Two of a pocket quadcopter's four rotors turn anticlockwise seen from above, and this propeller drives them; it must be easy to tell from the clockwise kind on the assembly line. Measured up from the motor's front face, the 0.8 mm shaft ends at 5 mm, the motor's nose, 2.2 mm across, at 0.5 mm, and the pod round it at 0.8 mm, while the body's side comes within 20.6 mm of the shaft's axis. Each propeller should lift about 11 g at 30,000 rpm for 0.5 mN·m, survive knocks and bend when blades are parked over each other; 400,000 a year come from presses that need about 0.7 mm of thickness to carry plastic along a thin part.

Blades that hit furniture and are folded against each other should flex and not snap, so the material is PP. At 38.3 mm across, the tips stay about 1.5 mm from the body's side.

A flat blade thin enough to be light wouldn't fill on these presses. Each blade therefore has a spine about 0.9 mm thick over most of its length, which carries the melt out to the last 2 mm, and thins to 0.2 mm at both edges. It is cambered, up to 6.6 mm wide in plan, and its pitch falls from 28° at the hub to 15° at the tip.

The hub is 3.4 mm across and starts 1.2 mm above the motor's face. Its 0.86 mm bore has three ribs at 0.7 mm that crush onto the shaft, so small errors in either size still give a grip. A shoulder in the bore meets the shaft's end before the hub can touch the motor's nose. One raised dot marks the hand.

CAD program (FreeCAD, mm):

```python
"""Propeller A. Turns anticlockwise, seen from above. The shaft lies on the z axis, and the motor's front face at z = 25.2."""

import math
import FreeCAD as App
import Part
from FreeCAD import Vector

MOTOR_SHAFT = 0.8
CRUSH = 0.1
HUB_D, HUB_TIP_D, HUB_BOTTOM, HUB_TOP, HUB_VENT = 3.4, 2.7, 26.4, 31.8, 0.6
HUB_BORE, HUB_STOP, HUB_RIB_R = 0.86, 30.65, 0.15  # the shoulder keeps the hub off the motor's nose
BLADE_Z, BLADE_CONE, BLADE_LAND, BLADE_CURVE = 28.5, 2, 0.2, 12  # height at the hub, rise toward the tip, edge, radius of the camber
BLADE = [(0.9, 2.3, 28, 1.1), (2.5, 3.6, 25, 1.0), (4.5, 4.9, 22, 0.95), (7, 5.95, 19, 0.9), (10, 6.55, 17, 0.9),
         (13, 6.4, 16, 0.9), (15.5, 5.6, 15, 0.8), (17.3, 4.35, 15, 0.7), (18.4, 2.9, 15, 0.55),
         (18.95, 1.6, 15, 0.4), (19.15, 0.6, 15, 0.3)]
MARK_D, MARK_H, MARK_PITCH, MARK_AT = 0.8, 0.1, 1.3, 4


def tan(angle):
    return math.tan(math.radians(angle))


def polar(radius, angle, z):
    a = math.radians(angle)
    return Vector(radius * math.cos(a), radius * math.sin(a), z)


def marks(count):
    """The places of the dots that tell the two hands of propeller apart, along x."""
    return [MARK_AT + k * MARK_PITCH for k in range(count)]


def camber(r, pitch, y):
    """The height of a blade's middle surface, y ahead of its centre line."""
    return BLADE_Z + r * tan(BLADE_CONE) + y * tan(pitch) - y * y / (2 * BLADE_CURVE)


def spline(points):
    curve = Part.BSplineCurve()
    curve.interpolate(points)
    return curve.toShape()


def blade_a():
    """One blade of an anticlockwise propeller, along +x."""
    sections = []
    for r, chord, pitch, thick in BLADE:
        stations = ((-chord / 2, BLADE_LAND), (0.1 * chord, thick), (chord / 2, BLADE_LAND))
        back, face = [[Vector(r, y, camber(r, pitch, y) + way * t / 2) for y, t in stations] for way in (1, -1)]
        sections.append(Part.Wire([
            spline(back),
            Part.LineSegment(back[-1], face[-1]).toShape(),
            spline(face),
            Part.LineSegment(face[0], back[0]).toShape(),
        ]))
    return Part.makeLoft(sections, True, False, False, 8)  # solid, smooth, open, up to degree 8


blade = blade_a()
dots = 1

dome = HUB_TOP - HUB_D / 2
shoulder = BLADE_Z - 1
propeller = Part.makeCone(HUB_TIP_D / 2, HUB_D / 2, shoulder - HUB_BOTTOM, Vector(0, 0, HUB_BOTTOM))
parts = [
    Part.makeCylinder(HUB_D / 2, dome - shoulder, Vector(0, 0, shoulder)),
    Part.makeSphere(HUB_D / 2, Vector(0, 0, dome), Vector(0, 0, 1), 0, 90, 360),
    blade,
    blade.rotated(Vector(0, 0, 0), Vector(0, 0, 1), 180),
]
for r in marks(dots):
    parts.append(Part.makeCylinder(MARK_D / 2, BLADE[1][3] / 2 + MARK_H, Vector(r, 0, BLADE_Z + r * tan(BLADE_CONE))))
propeller = propeller.multiFuse(parts).removeSplitter()

bottom = Vector(0, 0, HUB_BOTTOM)
propeller = propeller.cut(Part.makeCylinder(HUB_VENT / 2, HUB_TOP - HUB_BOTTOM, bottom))
propeller = propeller.cut(Part.makeCone(HUB_BORE / 2 + 0.2, HUB_VENT / 2 - 0.05, 0.6, bottom))

# the bore, with three crush ribs
bore_r = HUB_BORE / 2
crest_r = (MOTOR_SHAFT - CRUSH) / 2
rib_at = crest_r + HUB_RIB_R
half = math.degrees(math.acos((bore_r ** 2 + rib_at ** 2 - HUB_RIB_R ** 2) / (2 * bore_r * rib_at)))  # half the angle a rib takes up
edges = []
for a in (90, 210, 330):
    start, end, following = [polar(bore_r, angle, HUB_BOTTOM) for angle in (a - half, a + half, a + 120 - half)]
    edges.append(Part.Arc(start, polar(crest_r, a, HUB_BOTTOM), end).toShape())
    edges.append(Part.Arc(end, polar(bore_r, a + 60, HUB_BOTTOM), following).toShape())
bore = Part.Face(Part.Wire(edges)).extrude(Vector(0, 0, HUB_STOP - HUB_BOTTOM))
propeller = propeller.cut(bore)

result = propeller
Part.show(result)
```
